Inside a toy's air valve, a rotor drags a rubber seal across three ports when the user moves a lever. Heights are from the lever's centreline; the centred lever points along +x.

- Room: 19 mm across, floor at -4.6 mm. The cover's underside is at +2.5 mm and has a 4.2 mm hole on the axis. A rim under the cover, 16.6 mm inside, hangs down 1 mm. Where the arm swings, this rim is cut away and the room's wall is open from -2.65 mm up.
- Seal: a 158° arc centred on -x, from 3.9 to 8.1 mm radius. It is 2.0 mm thick and must be squeezed to 1.6 mm. It is soft, and pushes the rotor up against the cover.
- An uncovered port must vent into the room.
- The lever's cross socket starts 12 mm from the axis and takes an axle end 7.9 mm long, 4.7 mm over the tips with 1.8 mm arms.
- Travel is 30° each way. At the stop, 11 mm out, a finger may push 10 N at 44 mm.
- 180,000 a year.

The finger load settles the material. At the stop the arm bends with 10 N x 33 mm = 330 N·mm. The cross section's modulus, with its rounded tips, is 6.7 mm³, so the stress is about 49 MPa. ABS would yield; glass-filled nylon holds.

A 1.5 mm disc, 18.7 mm across, lies 1.6 mm above the floor and sets the seal's squeeze. Walls under it form a pocket with 0.25 mm of play, which backs the soft seal all round and turns it. They stop 0.45 mm above the floor, and an uncovered port vents through that gap.

The seal pushes up on one side only, so a 200° wall above it carries the push to the cover. It lies inside the cover's rim and ends 0.02 mm below the underside, which keeps the disc from tilting. A 4 mm pivot turns in the cover's hole.

The arm is a cross axle reaching 19.9 mm, moulded in one with the disc and carried by a block beneath. The mould parts under the disc and along the arm's middle. The blind hole down the pivot narrows from 2.0 mm across at its mouth to 1.8 mm at its foot, 5.4 mm down, so that the core pin draws out upward. The other way round, the foot would be 0.2 mm wider than the mouth and trap the pin.

The part in CadQuery (millimetres):

```python
"""Valve rotor."""

from math import cos, radians, sin
import cadquery as cq

M = 8
BEAM_T = 7.8
AXLE_D, AXLE_ARM, AXLE_END = 4.7, 1.8, 0.1
DRAFT = 0.6
VALVE_ROOM = 9.5
VALVE_SEAT = -4.6
VALVE_RIM = 2.5
PORT_R = 6
ROTOR_T = 1.5
ROTOR_ARM = 4.7
ROTOR_PIVOT = 4
ROTOR_PLAY = 0.15
VALVE_SEAL_T = 1.6
VALVE_SEAL_W = 4.2
VALVE_SEAL_ANGLE = 158
SEAL_PLAY = 0.25
VENT_GAP = 0.45
POCKET_ANGLE, THRUST_WALL, THRUST_ANGLE = 190, (6.5, 7.9), 200  # over the pocket's walls; the wall that carries the seal's push to the cover's underside
LEVER_ROOT = 12


def polar(length, angle):
    return length * cos(radians(angle)), length * sin(radians(angle))


def turned(profile):
    """A solid of revolution about z, from (radius, z) points."""
    return cq.Workplane("XZ").polyline(profile).close().revolve(360, (0, 0, 0), (0, 1, 0))


def shaft(start, end):
    """A cross axle along x, with a lead-in at each end."""
    r, length = AXLE_D / 2, end - start
    middle = ((start + end) / 2, 0, 0)
    cross = (
        cq.Workplane(origin=middle).box(length, AXLE_D + 1, AXLE_ARM)
        .union(cq.Workplane(origin=middle).box(length, AXLE_ARM, AXLE_D + 1))
    )
    envelope = (
        cq.Workplane("XZ")
        .polyline([(start, 0), (start, r - 0.5), (start + 0.5, r), (end - 0.5, r), (end, r - 0.5), (end, 0)])
        .close()
        .revolve(360, (0, 0, 0), (1, 0, 0))
    )
    return cross.intersect(envelope)


def sector(z, inner, outer, angle):
    """A piece of a ring, over that angle about -x."""
    a, b = 180 - angle / 2, 180 + angle / 2
    return (
        cq.Workplane(origin=(0, 0, z))
        .moveTo(*polar(inner, a))
        .lineTo(*polar(outer, a))
        .threePointArc((-outer, 0), polar(outer, b))
        .lineTo(*polar(inner, b))
        .threePointArc((-inner, 0), polar(inner, a))
        .close()
    )


def seal_plan(z, grown):
    outline = sector(z, PORT_R - VALVE_SEAL_W / 2, PORT_R + VALVE_SEAL_W / 2, VALVE_SEAL_ANGLE).val()
    rounded = outline.fillet2D(0.5, outline.Vertices())
    return cq.Workplane(origin=(0, 0, z)).add(rounded).toPending().offset2D(grown)


def make_valve_rotor():
    """The pocket's walls back the seal all round and turn it; the uncovered port vents through the gap under them."""
    r, under, top = VALVE_ROOM - ROTOR_PLAY, VALVE_SEAT + VALVE_SEAL_T, VALVE_RIM - 0.02
    body = turned([(0, under), (r, under), (r, under + ROTOR_T), (3.3, under + ROTOR_T), (3.2, top - 0.1),
                   (ROTOR_PIVOT / 2, top - 0.1), (ROTOR_PIVOT / 2, BEAM_T / 2), (1, BEAM_T / 2), (0.9, under + ROTOR_T), (0, under + ROTOR_T)])
    body = body.union(shaft(2, LEVER_ROOT + M - AXLE_END))
    arm = (
        cq.Workplane(origin=(2, 0, under + ROTOR_T))
        .box(VALVE_ROOM - 0.1 - 2, ROTOR_ARM, -under - ROTOR_T, centered=(False, True, False))
    )
    wall = sector(under + ROTOR_T, *THRUST_WALL, THRUST_ANGLE).extrude(top - under - ROTOR_T, taper=DRAFT)
    depth = VENT_GAP - VALVE_SEAL_T
    pocket = (
        sector(under, 2 * PORT_R - r, r, POCKET_ANGLE).extrude(depth)
        .cut(seal_plan(under, SEAL_PLAY).extrude(depth))
    )
    return body.union(arm).union(wall).union(pocket)


result = make_valve_rotor()
```
